A robotic mower's housing is a tub closed by a lid. This ring lies between them and gives the owner a grip on each side. Datum: x from the centre line, y from the rear axle (forward negative), z from the ground.

- Housing outline (x, y, corner radius), mirrored: (40, -262, 80), (106, -249, 13), (109, -212, 12), (71, -204, 10), (71, -116, 14), (116, -80, 14), (113, 58, 15).
- The tub's ledge lies 1.5 mm inside the outline, at z 155.5. Its upright tongue starts 3.6 mm inside and passes through the ring.
- The lid's rim comes down on the outline at z 158.
- The lid's cover, higher up, reaches out to x 74 at the waist.
- Tyres reach z 132 beside the rear axle.
- Gloved fingers need 20 mm beside the waist.
- 220 N upward on one grip, near y -145.
- Outdoors, in sun and rain; 8,000 a year.

The ledge and the lid leave a 2.5 mm slot, so the ring is a 2.5 mm flange there. Its opening lies 3.3 mm inside the outline and clears the tongue.

Glass-filled polypropylene, in a black, UV-stabilised grade because the plain one turns brittle in the sun, is stiff, takes up little water and moulds in a plain two-plate tool. That tool wants everything to open one way, so the frame is a channel open at the bottom, 14 mm high, with a skirt that covers the joint.

At the waist the channel runs straight on as a handle about 16 mm wide, with at least 21 mm for the fingers once the lid's cover is on. Four ribs of 1.5 mm cross each handle and tie its two walls together.

Resting on its ends over 115 mm, the handle carries 220 x 115 / 4 = 6,300 N mm. Its section modulus is about 200 mm³, which gives 31 MPa. The ends, where the thin flange is held, need a pull test. The outer top edge is rounded by 1 mm.

CAD program (CadQuery, mm):

```python
"""Frame."""

import math
import cadquery as cq

WALL = 2.5
FINE_DRAFT = math.tan(math.radians(0.6))
FORE = [(40, -262, 80), (106, -249, 13), (109, -212, 12), (71, -204, 10), (71, -116, 14)]
BODY = [*FORE, (116, -80, 14), (113, 58, 15)]
FRAME = [(40, -263.6, 80), (107.6, -250.5, 14), (111, -208, 200), (118, -80, 300), (114.7, 59.7, 16.5)]
HANDLE_SPAN = [(95, -216, 0), (102, -80, 0)]
FRAME_Z0, FRAME_Z1 = 144, 158
HANDLE_RIBS = [-190, -160, -130, -100]
UP = cq.Vector(0, 0, 1)


def both(rows):
    """Rows for the +x side, followed by their mirror images."""
    return [*rows, *((-x, *rest) for x, *rest in reversed(rows) if x)]


def plan(half, z=0, inset=0):
    """The symmetric outline at height z, moved in by inset, with its corners rounded."""
    rows, corners = both(half), []
    for before, (x, y, r), after in zip(rows[-1:] + rows, rows, rows[1:] + rows[:1]):
        into = cq.Vector(x - before[0], y - before[1], 0).normalized()
        out = cq.Vector(after[0] - x, after[1] - y, 0).normalized()
        turn = math.atan2(into.cross(out).z, into.dot(out))
        point = cq.Vector(x, y, z) + UP.cross(into + out) * (inset / (1 + into.dot(out)))
        reach = max(r - inset * math.copysign(1, turn), 0.6) * math.tan(abs(turn) / 2) if r else 0
        corners.append((point - into * reach, into, point + out * reach))
    edges = []
    for (start, way, end), (following, _, _) in zip(corners, corners[1:] + corners[:1]):
        edges += [cq.Edge.makeTangentArc(start, way, end)] if start != end else []
        edges.append(cq.Edge.makeLine(end, following))
    return cq.Wire.assembleEdges(edges)


def drafted(half, z0, z1, inset0=0, inset1=0):
    """A prism on an outline whose walls lean from one inset to another."""
    prism = cq.Solid.makeLoft([plan(half, z0, inset0), plan(half, z1, inset1)], True)
    return cq.Workplane(obj=prism)


def rib(start, end, root, tip, thick=1.5):
    """A drafted rib between two points of the plan."""
    start, end = cq.Vector(*start, 0), cq.Vector(*end, 0)
    way, middle = end - start, (start + end) * 0.5
    grow = 2 * abs(tip - root) * FINE_DRAFT
    return (
        cq.Workplane(cq.Plane(middle + UP * tip, way, UP))
        .rect(way.Length, thick)
        .workplane(offset=root - tip)
        .rect(way.Length + grow, thick + grow)
        .loft(ruled=True)
    )


def handle_windows(wall=0):
    """The two openings between handles and waist, grown by a wall."""
    z0, z1 = FRAME_Z0 - 1, FRAME_Z1 + 1
    return drafted(HANDLE_SPAN, z0, z1, -wall, -wall - 0.3).cut(
        drafted(BODY, z0, z1, wall - 1.5, wall - 1.2)
    )


web = FRAME_Z1 - WALL
channel = drafted(FRAME, FRAME_Z0, web, WALL, WALL + 0.2).cut(handle_windows(2.3))

frame = drafted(FRAME, FRAME_Z0, FRAME_Z1, 0, 0.3).faces(">Z").edges().fillet(1).cut(channel)
for side in (1, -1):
    for y in HANDLE_RIBS:
        outer = FRAME[3][0] - 1.5 + (y - FRAME[3][1]) * 0.055
        frame = frame.union(rib((side * HANDLE_SPAN[0][0], y), (side * outer, y), web + 1, FRAME_Z0 + 2))
frame = frame.cut(handle_windows()).cut(drafted(BODY, web - 1, FRAME_Z1 + 1, 3.3, 3.2))

result = frame
```
